Each motor pod of a small drone is an upright tube, open below. This piece closes it, keeps the motor up and is the landing foot. The same piece must suit all four pods: 400,000 a year.
Datum: the pod's axis at floor level, with the hull on the -x side.
- The tube ends at z 8, 9.3 mm across outside and 7.4 mm inside, its bore narrowing upward by 0.5 degrees a side.
- Two windows, 2.4 mm wide, from z 12.3 to 20.5, face ±y.
- A slit for the leads, 4.4 mm wide at the bottom, faces -x and runs up to the arm at z 18. It should end up covered.
- The motor's underside is at z 14. Two 0.5 mm leads leave it 1.3 mm either side of the centreline and cross to the slit.
- Loads: 10 N upward, and landings that skid.
- Fitting takes one push, without tools.

One push and no tools means a snap fit, and ABS hooks are springy enough for a 0.3 mm barb. Two hooks, 1.8 mm wide and about 1 mm thick, ride up the bore and catch on the windows' sills with 0.2 mm of play. Their barbs are round like the bore, so they bear over their full width on the way up.

Between them a 1.6 mm peg rises to 0.2 mm below the motor, which can't work its way down. The peg is slim enough to let the leads pass on both sides. On the hull side a curved shield, 1.2 mm thick, runs up to z 17.8 and covers the slit.

The foot is a loop with a 1 mm band at its toe, leaning 1.4 mm outward. It is 1.8 mm thick at the floor and grows to 3.1 mm at the cap's underside, about z 6.7, where a skidding landing bends it most. The mould parts in the plane of the loop, which forms the loop and the barbs; one slide from above forms peg, shield and the hooks' inner faces.

CAD program (CadQuery, mm):

```python
"""Foot cap."""

import math
import cadquery as cq

WALL = 1
DRAFT = 1.5
RIB_DRAFT = 0.5
PLAY = 0.1
RIB, FIT = 1.2, 0.2  # a rib at its root; the play across a moulded pin, spigot or slide
ARM_W = 6.2
ARM_Z0 = 18
ARM_SPLIT_Z = 22.8
POD_R = 5.1
POD_FOOT_R = 4.65
POD_Z0 = 8
SIDE_SLOT_Z = (12.3, 20.5)
CAP_T, CAP_DOME, SHIELD_R, SHIELD_T = 1, 0.4, 5.45, 1.2
HOOK_W, HOOK_T, HOOK_BARB, HOOK_NOSE, PEG_D = 1.8, (1.1, 1), 0.3, 1.3, 1.6
FOOT_X, FOOT_R, FOOT_SPAN, FOOT_TOE_T, FOOT_ROOT_T, FOOT_BAND = 1.4, 2, (-2.6, 4.2), 1.8, 3.4, 1
MOTOR_L = 16
MOTOR_Z1 = 30
SEAT_D = 7.05
SEAT_L = 3
MOTOR_Z0 = MOTOR_Z1 - MOTOR_L


def tan(degrees):
    return math.tan(math.radians(degrees))


def drafted(x0, x1, y0, y1, z0, z1, angle=DRAFT):
    """The oblong at height z0, drawn up to z1 and narrowing on its way."""
    return (
        cq.Workplane("XY", origin=((x0 + x1) / 2, (y0 + y1) / 2, z0))
        .rect(x1 - x0, y1 - y0)
        .extrude(z1 - z0, taper=angle)
    )


def turned(*points):
    """A profile of (radius, z) revolved about z."""
    return cq.Workplane("XZ").polyline(points).close().revolve(360, (0, 0, 0), (0, 1, 0))


SEAT_R = SEAT_D / 2
MOUTH_R = SEAT_R + (MOTOR_Z1 - SEAT_L - POD_Z0) * tan(RIB_DRAFT)
CHANNEL_HALF = ARM_W / 2 - WALL + (ARM_Z0 - POD_Z0 - (ARM_SPLIT_Z - ARM_Z0)) * tan(1)  # at the pod's foot
HOOK_R = MOUTH_R - 0.2
HOOK_CATCH_Z = SIDE_SLOT_Z[0] + FIT


def foot_outline(inset):
    """From the cap's underside down to the toe, as (x, z)."""
    radius, top = FOOT_R - inset, POD_Z0 - CAP_T + 0.3 - 1.5 * inset
    heels = [(FOOT_SPAN[0] + 1.8 * inset, top), (FOOT_SPAN[1] - 1.3 * inset, top)]
    touch = []
    for (x, z), way in zip(heels, (1, -1)):
        dx, dz = x - FOOT_X, z - FOOT_R
        angle = math.atan2(dz, dx) + way * math.acos(radius / math.hypot(dx, dz))
        touch.append((FOOT_X + radius * math.cos(angle), FOOT_R + radius * math.sin(angle)))
    return (
        cq.Workplane("XZ")
        .moveTo(*touch[1])
        .lineTo(*heels[1])
        .lineTo(*heels[0])
        .lineTo(*touch[0])
        .threePointArc((FOOT_X, inset), touch[1])
        .close()
    )


def make_foot_cap():
    base_z, half, barb_r, hook_z1 = POD_Z0 - CAP_T, CHANNEL_HALF - 2 * PLAY, MOUTH_R + HOOK_BARB, HOOK_CATCH_Z + HOOK_NOSE
    heel = (-2 * POD_R, -POD_R / 2, -half, half)

    # closes the pod's slit over the leads
    shield_z1 = ARM_Z0 - 2 * PLAY
    lean = (shield_z1 - POD_Z0) * tan(RIB_DRAFT)
    shield = turned(
        (SHIELD_R - SHIELD_T, POD_Z0),
        (SHIELD_R, POD_Z0),
        (SHIELD_R - lean, shield_z1),
        (SHIELD_R - SHIELD_T + lean, shield_z1),
    ).intersect(drafted(*heel, POD_Z0, shield_z1, RIB_DRAFT))
    under_shield = turned(
        (0, base_z - CAP_DOME / 2), (SHIELD_R, base_z + 0.1), (SHIELD_R, POD_Z0), (0, POD_Z0)
    ).intersect(drafted(*heel, 0, POD_Z0, 0))

    hook = (
        cq.Workplane("YZ")
        .polyline([
            (HOOK_R - HOOK_T[0], POD_Z0),
            (HOOK_R, POD_Z0),
            (HOOK_R, HOOK_CATCH_Z),
            (2 * POD_R, HOOK_CATCH_Z),
            (2 * POD_R, hook_z1),
            (HOOK_R - HOOK_T[1], hook_z1),
        ])
        .close()
        .extrude(HOOK_W, both=True)
        # The hooks' taper, seen from the side.
        .intersect(drafted(-HOOK_W / 2, HOOK_W / 2, -4 * POD_R, 4 * POD_R, POD_Z0, MOTOR_Z0, 1))
        # its barb is round, like the bore it rides up
        .intersect(turned((0, POD_Z0), (barb_r, POD_Z0), (barb_r, HOOK_CATCH_Z + 0.3), (HOOK_R, hook_z1), (0, hook_z1)))
    )

    # a loop that leans outward
    foot = foot_outline(0).extrude(FOOT_ROOT_T, both=True).cut(
        foot_outline(FOOT_BAND).extrude(2 * FOOT_ROOT_T, both=True)
    )
    # thicker toward its root, for a landing that skids
    loop = foot.intersect(
        cq.Workplane("YZ")
        .polyline([
            (-FOOT_TOE_T / 2, 0),
            (FOOT_TOE_T / 2, 0),
            (FOOT_ROOT_T / 2, POD_Z0),
            (-FOOT_ROOT_T / 2, POD_Z0),
        ])
        .close()
        .extrude(2 * POD_R, both=True)
    )

    rib = drafted(HOOK_R - RIB, HOOK_R, -HOOK_W / 2, HOOK_W / 2, POD_Z0, POD_Z0 + 2)  # centres the cap
    peg_z1 = MOTOR_Z0 - FIT
    peg = turned((0, POD_Z0), (PEG_D / 2, POD_Z0), (PEG_D / 2 - PLAY, peg_z1), (0, peg_z1))  # backs the motor

    return (
        turned(
            (0, base_z - CAP_DOME),
            (POD_FOOT_R - 0.5, base_z - 0.2),
            (POD_FOOT_R, base_z + 0.3),
            (POD_FOOT_R, POD_Z0),
            (0, POD_Z0),
        )
        .union(under_shield)
        .union(shield)
        .union(hook)
        .union(hook.rotate((0, 0, 0), (0, 0, 1), 180))
        .union(rib)
        .union(peg)
        .union(loop)
    )


result = make_foot_cap()
```
